A slide-in battery pack of 8 kg needs something to pull and carry it by, usable with work gloves. The same part takes the pressure that keeps the pack in its socket.

- Datum: the middle between two M5 threads in the pack's rear face. They lie 70 mm to each side and are 10 mm deep.
- The pack reaches 85 mm to each side.
- When the battery door is shut, a foam pad 60 mm wide presses on the part's middle. Its free face stands 39.5 mm from the pack, and it should be squeezed by about 5 mm.
- Two steel stops on the door, 42 mm to each side, end 45.5 mm from the pack. They must meet a flat face after about 1 mm of movement.
- Load: the pack hanging from it, with jerks, 160 N.
- Wet and dirty hands; 40 a year.

The door's pad and stops ask for a flat face 44.5 mm from the pack, and the hand wants a bow. One folded strip gives both. It is 304 stainless, 20 mm wide and 3 mm thick, because gloves and grit would soon wear off a coating.

The grip is 112 mm wide outside. Between the uprights there are 106 mm for a gloved hand, and 41.5 mm of depth behind the grip. The stops, 42 mm out, land on its flat part. All the strip's cut edges are broken by 0.2 to 0.5 mm on the flat blank, before it is folded: with 8 kg hanging from them, sharp ones could cut a wet hand or a worn glove. The model states this break as EDGE_BREAK and doesn't draw it.

With 160 N in the middle of a 109 mm span, the moment is 4.4 Nm. The section modulus is 29.4 mm³ with the edges broken by 0.5 mm, so the stress is 148 MPa even if the ends are taken as free to turn; 304 yields at about 205 MPa. The feet turn outward, where a key reaches the screws, and end 79 mm from the middle, inside the pack's outline.

The model, in OpenSCAD:

```openscad
// Battery handle.

$fn = 96;
eps = 0.01;

CLEAR_5 = 5.5;

HANDLE_OUT = 44.5;
HANDLE_SCREWS = [[-70, 0], [70, 0]];

t = 3;           // sheet thickness
r = 4;           // inside bend radius
width = 20;
leg = 56;        // outer skin of each leg, from the middle
foot_end = 79;

function arc(c, radius, from, to, n = $fn / 4) =
    [for (i = [0 : n])
        let (a = from + (to - from) * i / n)
        c + radius * [cos(a), sin(a)]];

module holes(points, d, depth) {
    for (p = points)
        translate([p[0], p[1], -eps])
            cylinder(d = d, h = depth + 2 * eps);
}

// Side view of the folded strip, x across and z up.
module side_view() {
    top_bend = [leg - r - t, HANDLE_OUT - r - t];
    foot_bend = [leg + r, t + r];
    half = concat(
        arc(top_bend, r + t, 90, 0),
        arc(foot_bend, r, 180, 270),
        [[foot_end, t], [foot_end, 0]],
        arc(foot_bend, r + t, 270, 180),
        arc(top_bend, r, 0, 90)
    );
    polygon(concat(
        half,
        [for (i = [len(half) - 1 : -1 : 0]) [-half[i][0], half[i][1]]]
    ));
}

module battery_handle() {
    difference() {
        rotate([90, 0, 0])
            linear_extrude(height = width, center = true)
                side_view();
        holes(HANDLE_SCREWS, CLEAR_5, t);
    }
}

battery_handle();
```
